- Finger knob for a fine adjusting screw on a glue-dispensing head, 0.7 mm of shift a turn.
- Sits on the end of an M4 threaded rod, which enters it by 6 mm and must turn with it.
- Its shank turns in a 6 mm reamed hole through a plate 8.5 thick, and starts flush with the plate's inner face.
- The grip should stand at least 15 mm clear of the plate, so that gloved fingers get round it.
- The knob is put in from the outside.
- A thin M4 nut, fixed on the rod with thread locker, lies against the knob's inner end and the plate's inner face. It takes the spring's outward push, so the knob needs no shoulder at the plate.
- Torque: fingertip only, against an 8 N spring.
- Wiped with solvent. 500 a year.

Solvent and a running fit in aluminium point to stainless steel; 303 is the grade that turns easily. It is one lathe part from small bar, 39.5 mm long.

The shank is 5.95 mm across for 27 mm. The first 8.5 mm run in the plate and the rest carries the grip 19 mm clear of it. The grip is 7 mm across and 12 mm long, with a tapered end. It is slim because the torque is small, and fine setting needs part turns rather than force.

The M4 thread in the inner end is 7.5 mm deep, so the rod's 6 mm does not bottom. Thread locker makes the two turn as one. A cross pin would weaken a shank with only 1 mm of wall round the thread.

The model, in FreeCAD:

```python
"""Trim knob."""

import FreeCAD as App
import Part
from FreeCAD import Vector

PITCH = {3: 0.5, 4: 0.7, 5: 0.8, 6: 1.0, 8: 1.25}  # ISO metric coarse
KNOB_BORE = 6
CHEEK_T = 8.5
KNOB_D, KNOB_L, KNOB_NECK_D, KNOB_GRIP, KNOB_THREAD = 7, 31 + CHEEK_T, KNOB_BORE - 0.05, 12, (4, 7.5)
DOWN = Vector(0, 0, -1)


def drill(solid, point, way, d, depth):
    return solid.cut(Part.makeCylinder(d / 2, depth, point, way * -1))


def tap(solid, point, way, m, depth, blind=False):
    """Threads at their major diameter; a blind one is drilled three pitches deeper."""
    solid = drill(solid, point, way, m, depth)
    if blind:
        solid = drill(solid, point, way, round(m - PITCH[m], 1), depth + 3 * PITCH[m])
    return solid


def turned(corners):
    """Revolves (radius, z) corners about z."""
    points = [Vector(r, 0, z) for r, z in corners]
    face = Part.Face(Part.makePolygon(points + points[:1]))
    return face.revolve(Vector(0, 0, 0), Vector(0, 0, 1), 360)


KNOB_OUTLINE = [(0, 0), (KNOB_NECK_D / 2, 0), (KNOB_NECK_D / 2, KNOB_L - KNOB_GRIP - 0.5), (KNOB_D / 2, KNOB_L - KNOB_GRIP), (KNOB_D / 2, KNOB_L - 2), (KNOB_D / 2 - 1.5, KNOB_L), (0, KNOB_L)]

knob = turned(KNOB_OUTLINE)
knob = tap(knob, Vector(0, 0, 0), DOWN, *KNOB_THREAD, blind=True)

result = knob
Part.show(result)
```
